This is the visible front housing of a robot's round display, and its front face and axis are the datum. Behind a front edge of the designer's choosing it holds, in order, a glass panel 35.6 mm across and 1.6 thick with a picture of 32.4, a foam ring squeezed to 2, and a circuit board 35.6 across and 1.6 thick; the panel has a tail 13 wide that reaches 20.3 below the axis, and the board a tongue 13 wide that reaches 18.6 below it and must keep the board from turning. A plate 2 thick closes the back with four 2.2 x 6.5 tapping screws at radius 20.3, at 20, 160, 200 and 340°. A hand may press down on its upper edge with 50 N, and 200 are needed a year, for use indoors.

The front is what people look at, so the ring is printed in PETG face down and takes the bed's even texture. The screw holes then stand upright too.

A 33 mm opening shows the whole 32.4 mm picture and leaves a ledge 1.3 mm wide for the glass to press on. The ledge is 1.2 mm thick; with panel, foam and board the ring becomes 6.4 mm deep, flush with the board's back. The pocket has 0.25 mm of play round the panel, and a notch below, open to the back, takes the tail and the board's tongue and stops both panel and board from turning.

The outside is 45.5 mm across, which leaves about 1.4 mm of plastic inside each 1.75 mm pilot hole and 1.6 mm outside it. The holes are 5 mm deep: the screws use 4.5, and 1.4 mm stays closed in front. A 0.5 mm chamfer breaks the front edge.

The model, in OpenSCAD:

```openscad
// Bezel.

$fn = 192;

eps = 0.01;

BOARD_T = 1.6;
TAPPING_PILOT = 1.75;
BEZEL_D = 45.5;
BEZEL_OPENING = 33;
BEZEL_EDGE = 0.5;
BEZEL_LIP = 1.2;
LCD_PLAY = 0.5;
// 1.28 inch round panel
LCD_D = 35.6;
LCD_T = 1.6;
LCD_TAIL_W = 13;
LCD_TAIL_R = 20.3;
PAD_SQUEEZED = 2;
BEZEL_L = BEZEL_LIP + LCD_T + PAD_SQUEEZED + BOARD_T;
POD_SCREW_R = 20.3;
POD_SCREW_TURNS = [20, 160, 200, 340];
POD_PILOT_L = 5;

module ring() {
    rotate_extrude()
        polygon([
            [BEZEL_OPENING / 2, 0],
            [BEZEL_D / 2 - BEZEL_EDGE, 0],
            [BEZEL_D / 2, BEZEL_EDGE],
            [BEZEL_D / 2, BEZEL_L],
            [BEZEL_OPENING / 2, BEZEL_L]
        ]);
}

// pocket for panel and board; the notch takes the panel's tail and the board's tongue
module pocket() {
    width = LCD_TAIL_W + LCD_PLAY;
    reach = LCD_TAIL_R + LCD_PLAY;

    translate([0, 0, BEZEL_LIP])
        linear_extrude(BEZEL_L)
            intersection() {
                union() {
                    circle(d = LCD_D + LCD_PLAY);
                    translate([-width / 2, -reach])
                        square([width, reach]);
                }
                circle(r = reach);
            }
}

module bezel() {
    difference() {
        ring();
        pocket();
        for (a = POD_SCREW_TURNS)
            rotate(a)
                translate([POD_SCREW_R, 0, BEZEL_L - POD_PILOT_L])
                    cylinder(h = POD_PILOT_L + eps, d = TAPPING_PILOT);
    }
}

bezel();
```
